In a dial gauge's gear train, a hairspring takes up the backlash through an extra wheel. This arbor joins the two.

- Datum: inner face of the rear jewel. The front jewel's inner face is 5.0 mm ahead. Both are ruby, 1 mm thick, with 1.0 mm bores.
- Wheel: brass, 2.5 mm bore, 1.5 mm thick, with its rear face at 0.8 mm.
- Collet that holds the hairspring: brass, 2.0 mm bore, 2 mm long, from 2.5 to 4.5 mm.
- Both go on from the front, wheel first, and must neither slip nor wobble.
- It turns to and fro through 82° under about 0.1 N mm, and friction must be very low.
- 8,000 a year.

The torque is tiny, so friction and true running decide the shape. The arbor is O1 steel, turned, hardened to 56 HRC and ground on pivots and on the seats of wheel and collet. The 0.965 mm pivots have 0.035 mm of play in the jewels and 0.15 mm of end play at each end.

With no teeth of its own to back the wheel, it gets a collar of 3.5 mm diameter, 0.4 mm thick. The wheel is pressed against it on a 2.52 mm seat, which squares it up.

Diameters fall toward the front, so each piece passes freely to its own seat. Beyond the wheel, the seat tapers slightly over 0.2 mm as a lead-in. It ends in a shoulder at 2.5 mm, which sets the collet's depth. The collet grips a 2.02 mm diameter, 0.02 mm tight, and stops 0.5 mm short of the front jewel.

The model, in OpenSCAD:

```openscad
// Take-up arbor. Levels are heights z, which rise toward the front.
// The datum, the rear jewel's inner face, is at z = 4.5 (BRIDGE_FACE).

$fn = 96;

EDGE = 0.3;
PRESS = 0.02;
WHEEL_T = 1.5;
WHEEL_BORE = 2.5;
ARBOR_D = 2;
ARBOR_COLLAR_D = 3.5;
PIVOT_D = 0.965;
PIVOT_L = 1.2;
END_SHAKE = 0.15;
PLATE_SEAT = 9.5;
BRIDGE_FACE = 4.5;
HAIR_LEVEL = 8;
COLLAR_BACK = 4.9;
WHEEL_BACK = 5.3;
COLLET_L = 2;

// The point at a distance from p on the way to q.
function toward(p, q, distance) = p + distance * (q - p) / norm(q - p);

// The face to revolve about z, through corners [diameter, z] or [diameter, z, chamfer].
// The first and last corners lie on the axis and have no chamfer.
module half_section(corners) {
    points = [for (c = corners) [c[0] / 2, c[1]]];
    polygon([
        for (i = [0 : len(corners) - 1])
            each len(corners[i]) == 3
                ? [toward(points[i], points[i - 1], corners[i][2]),
                   toward(points[i], points[i + 1], corners[i][2])]
                : [points[i]]
    ]);
}

// The half section of an arbor, in levels: a pivot at each end, and steps [diameter, level] between the shoulders.
module arbor(back_jewel, steps) {
    back = back_jewel + END_SHAKE;
    front = PLATE_SEAT - END_SHAKE;
    half_section(concat(
        [[0, back - PIVOT_L], [PIVOT_D, back - PIVOT_L, 0.1], [PIVOT_D, back], [ARBOR_D, back]],
        steps,
        [[steps[len(steps) - 1][0], front, EDGE / 2], [PIVOT_D, front],
         [PIVOT_D, front + PIVOT_L, 0.1], [0, front + PIVOT_L]]
    ));
}

// Its lead-in ends in the shoulder that the collet is pressed against.
function wheel_seat(next_d) =
    let (seat_d = WHEEL_BORE + PRESS, end = HAIR_LEVEL - COLLET_L / 2)
    [[seat_d, WHEEL_BACK], [seat_d, WHEEL_BACK + WHEEL_T], [seat_d - EDGE / 3, end], [next_d, end]];

collar = [[ARBOR_D, COLLAR_BACK], [ARBOR_COLLAR_D, COLLAR_BACK], [ARBOR_COLLAR_D, WHEEL_BACK]];

rotate_extrude()
    arbor(BRIDGE_FACE, concat(collar, wheel_seat(ARBOR_D + PRESS)));
```
